Five leads must pass a spinning brake armature inside a motor. Design the piece that keeps them off it and holds their two plugs, which meet fixed headers blind as the rear end closes.

Distances run forward from the shield's front face; angles are anticlockwise from the right, seen from the rear.
- Housing bore: 45.5 mm.
- Brake: 39 mm across from 5.5 to 17; armature 38 mm from 17.2 to 19.7; hub 30 mm in front. A feeler gauge must reach the gap at 17 from below.
- Plugs: grips 3 mm long and 4.2 wide at radius 19.9, front faces at 26.1. At 60 degrees three poles, pitch 4, leads 1.2 mm; at 135 two poles, pitch 2, leads 1 mm.
- Headers end at 26.8.
- Behind the brake, the leads turn inward to the shield.
- Shield hole: 1.5 mm, 2 deep, radius 20.4, 97.5 degrees.

Up to 120 °C. 2,000 a year.

Only 3.25 mm lies between brake and housing, so the guard is a thin part-ring that slips over the brake and is bonded there. PPS with 40% glass holds its shape at 120 °C, and an open-and-shut mould forms everything along the axis. The long walls have 0.6 degrees of draft.

It is 26.1 mm long and grows from 43.6 to about 44.2 mm across, clear of the housing. Two pockets in the front face take the plugs, which are bonded in, since the pockets are open forward and outward. Behind the contacts, 30 degree ramps lead outward into open grooves, whose floors at radius 20.35 leave a 0.8 mm wall inside. That wall clears the armature by about 0.5 mm.

In the last 7.5 mm the wall is cut away behind both plugs, so the leads can turn inward.

From 200 to 355 degrees the ring is open, for the feeler gauge. A 1.4 mm peg on the rear face sets the angle, and shallow corings keep the front rim's walls even. The root of a fully round peg would overhang the bore by 0.06 mm and catch on the mould's core, so the peg has a flat 0.1 mm deep on its inner side, which clears the core by 0.04 mm.

The part in FreeCAD (millimetres):

```python
"""Lead guard. z = 0 is its front face, 26.1 in front of the shield's front face, and z points to the rear.
Names that end in _Y are stations behind the motor's mounting face."""

import FreeCAD as App
import Part
from FreeCAD import Vector
from math import cos, radians, sin, tan

LEAD_IN = 0.5
SHIELD_Y = 103
PILOT_L = 4
STACK_Y = 18.6
SHEET_T = 0.5
SHEETS = 80
STACK_L = SHEETS * SHEET_T
STACK_END_Y = STACK_Y + STACK_L
PEG_D = 1.4
PEG_L = 1.5
INSULATOR_H = 7.5
DRAFT = 1
BOARD_Y = STACK_END_Y + INSULATOR_H
BOARD_T = 1.6
FACE_Y = SHIELD_Y - PILOT_L
BRAKE_D = 39
PHASE_ROW = (3, 4)
PTC_ROW = (2, 2)
POWER_ANGLE = 60
SIGNAL_ANGLE = 135
ROW_CONTACT_D = 1.5
GRIP_H = 3
LINK_AT = 19.9
LINK_W = 4.2
HEADER_H = 4.5
LINK_GAP = 0.7
HEADER_Y = BOARD_Y + BOARD_T
POWER_LEAD = 1.2
PTC_LEAD = 1
GUARD_D, GUARD_BORE, GUARD_MOUTH, GUARD_WALL, GUARD_DRAFT = 43.6, BRAKE_D + 0.1, 33.6, 1, 0.6
GUARD_OPEN = (200, 355)  # between these angles the brake's gap stays open to a feeler gauge
GROOVE_FLOOR, GROOVE_SPREAD, GROOVE_PLAY, GUARD_CUT_L, GUARD_CUT_W = 20.35, 11, 0.3, 7.5, (14, 5)
RAMP_L = 3.1
RAMP_ANGLE = 30
RAMP_END, RAMP_SLOPE = GRIP_H + RAMP_L, tan(radians(RAMP_ANGLE))
GUARD_PEG_PCD, GUARD_PEG_ANGLE, GUARD_PEG_FLAT = 40.8, 97.5, 0.1
GUARD_CORING_W, GUARD_CORINGS = 2.4, ((3, 35), (85, 119), (151, 192))  # they keep its front rim's walls even
GUARD_Y = HEADER_Y + HEADER_H + LINK_GAP
GUARD_L = FACE_Y - GUARD_Y

ORIGIN, Z = Vector(0, 0, 0), Vector(0, 0, 1)
OPEN_MIDDLE = sum(GUARD_OPEN) / 2  # the seams of the round faces lie here, in the opening


def polar(pcd, angle):
    return Vector(pcd / 2 * cos(radians(angle)), pcd / 2 * sin(radians(angle)), 0)


def pattern(pcd, angles):
    return [polar(pcd, angle) for angle in angles]


LINKS = [(POWER_ANGLE, PHASE_ROW), (SIGNAL_ANGLE, PTC_ROW)]
GUARD_PEG = polar(GUARD_PEG_PCD, GUARD_PEG_ANGLE)


def half_section(points):
    """The half section of a round piece, from (diameter, z) corners."""
    corners = [Vector(d / 2, 0, z) for d, z in points]
    return Part.Face(Part.makePolygon(corners + corners[:1]))


def rectangle(inner, length, width, z):
    """A rectangle across the x axis, from inner outward."""
    corners = [Vector(inner, -width / 2, z), Vector(inner + length, -width / 2, z),
               Vector(inner + length, width / 2, z), Vector(inner, width / 2, z)]
    return Part.makePolygon(corners + corners[:1])


def tapered_block(inner, length, width, z, height, draft):
    """A block on such a rectangle, which narrows on all sides toward z + height."""
    inset = abs(height) * tan(radians(draft))
    return Part.makeLoft([rectangle(inner, length, width, z),
                          rectangle(inner + inset, length - 2 * inset, width - 2 * inset, z + height)], True, True)


def link_notch(row):
    """The room of a header or plug, open outward along x."""
    count, pitch = row
    width = (count - 1) * pitch + LINK_W
    notch = Part.makeBox(1.5 * LINK_W, width, GRIP_H, Vector(LINK_AT - LINK_W / 2, -width / 2, 0))
    corners = [e for e in notch.Edges if e.BoundBox.ZLength > GRIP_H / 2 and e.CenterOfMass.x < LINK_AT]
    return notch.makeFillet(LINK_W / 2, corners)


def coring(start, end):
    """A round-ended slot along the front rim."""
    pcd = (GUARD_D + GUARD_MOUTH) / 2
    outer, inner, middle = pcd + GUARD_CORING_W, pcd - GUARD_CORING_W, (start + end) / 2
    arcs = [Part.Arc(*pattern(outer, (start, middle, end))),
            Part.Arc(polar(outer, end), polar(pcd, end) + polar(GUARD_CORING_W, end + 90), polar(inner, end)),
            Part.Arc(*pattern(inner, (end, middle, start))),
            Part.Arc(polar(inner, start), polar(pcd, start) + polar(GUARD_CORING_W, start - 90), polar(outer, start))]
    return Part.Face(Part.Wire([arc.toShape() for arc in arcs])).extrude(Vector(0, 0, GRIP_H))


def guard_room():
    """The inside of the lead guard and the two gaps where the leads turn inward, as the mould's core forms them."""
    wall, lean = GRIP_H + GUARD_WALL, 2 * tan(radians(GUARD_DRAFT))
    cone_end = RAMP_END + (GROOVE_FLOOR - GUARD_BORE / 2) * tan(radians(RAMP_ANGLE / 2))  # a cone keeps the wall under the ramps even
    section = half_section([(0, 0), (GUARD_MOUTH, 0), (GUARD_MOUTH + lean * wall, wall),
                            (GUARD_BORE - 2 * RAMP_SLOPE * (cone_end - wall), wall), (GUARD_BORE, cone_end),
                            (GUARD_BORE + lean * (GUARD_L - cone_end), GUARD_L), (0, GUARD_L)])
    room = section.revolve(ORIGIN, Z, 360).rotated(ORIGIN, Z, OPEN_MIDDLE)
    gaps = [tapered_block(GUARD_D / 2 - 2 * LINK_W, 4 * LINK_W, width, GUARD_L, -GUARD_CUT_L, DRAFT).rotated(ORIGIN, Z, angle)
            for (angle, _), width in zip(LINKS, GUARD_CUT_W)]
    return [room] + gaps


lean = GUARD_L * tan(radians(GUARD_DRAFT))
grooves = [*((POWER_ANGLE + n * GROOVE_SPREAD, ROW_CONTACT_D, POWER_LEAD) for n in (-1, 0, 1)),
           (SIGNAL_ANGLE, PTC_ROW[1] + PTC_LEAD, 2 * PTC_LEAD)]
pockets = [link_notch(row).rotated(ORIGIN, Z, angle) for angle, row in LINKS]

# The peg, with x outward from the axis; a drafted flat on its inner side keeps it clear of the mould's core
flat_x = GUARD_PEG_FLAT - PEG_D / 2
flat = Part.makeBox(PEG_D, 2 * PEG_D, 3 * PEG_L, Vector(flat_x - PEG_D, -PEG_D, -PEG_L))
flat = flat.rotated(Vector(flat_x, 0, 0), Vector(0, 1, 0), GUARD_DRAFT)
peg = Part.makeCone(PEG_D / 2, PEG_D / 2 - lean / 2, PEG_L).cut(flat)

guard = Part.makeCone(GUARD_D / 2, GUARD_D / 2 + lean, GUARD_L).rotated(ORIGIN, Z, OPEN_MIDDLE)
for room in guard_room():
    guard = guard.cut(room)

# The opening's sides lean by the draft, so its corner moves outward along its middle
opening = Part.Face(Part.makePolygon([ORIGIN, *pattern(4 * GUARD_D, (GUARD_OPEN[0], OPEN_MIDDLE, GUARD_OPEN[1])), ORIGIN]))
corner_shift = lean / sin(radians((GUARD_OPEN[1] - GUARD_OPEN[0]) / 2))
guard = guard.cut(opening.extrude(polar(2 * corner_shift, OPEN_MIDDLE) + Vector(0, 0, GUARD_L)))

for pocket in pockets:
    guard = guard.cut(pocket)
for start, end in GUARD_CORINGS:
    guard = guard.cut(coring(start, end))

for angle, mouth, width in grooves:
    ramp = Part.makeLoft([rectangle(GROOVE_FLOOR - RAMP_SLOPE * RAMP_L, LINK_W, mouth + GROOVE_PLAY, GRIP_H),
                          rectangle(GROOVE_FLOOR, LINK_W, width + GROOVE_PLAY, RAMP_END)], True, True)
    groove = tapered_block(GROOVE_FLOOR, LINK_W, width + GROOVE_PLAY, RAMP_END,
                           GUARD_L - GUARD_CUT_L - RAMP_END + LEAD_IN, GUARD_DRAFT)
    guard = guard.cut(ramp.rotated(ORIGIN, Z, angle))
    guard = guard.cut(groove.rotated(ORIGIN, Z, angle))

# A peg clocks it on the shield
peg.Placement = App.Placement(GUARD_PEG + Vector(0, 0, GUARD_L), App.Rotation(Z, GUARD_PEG_ANGLE))
guard = guard.fuse(peg).removeSplitter()

result = guard
Part.show(result)
```
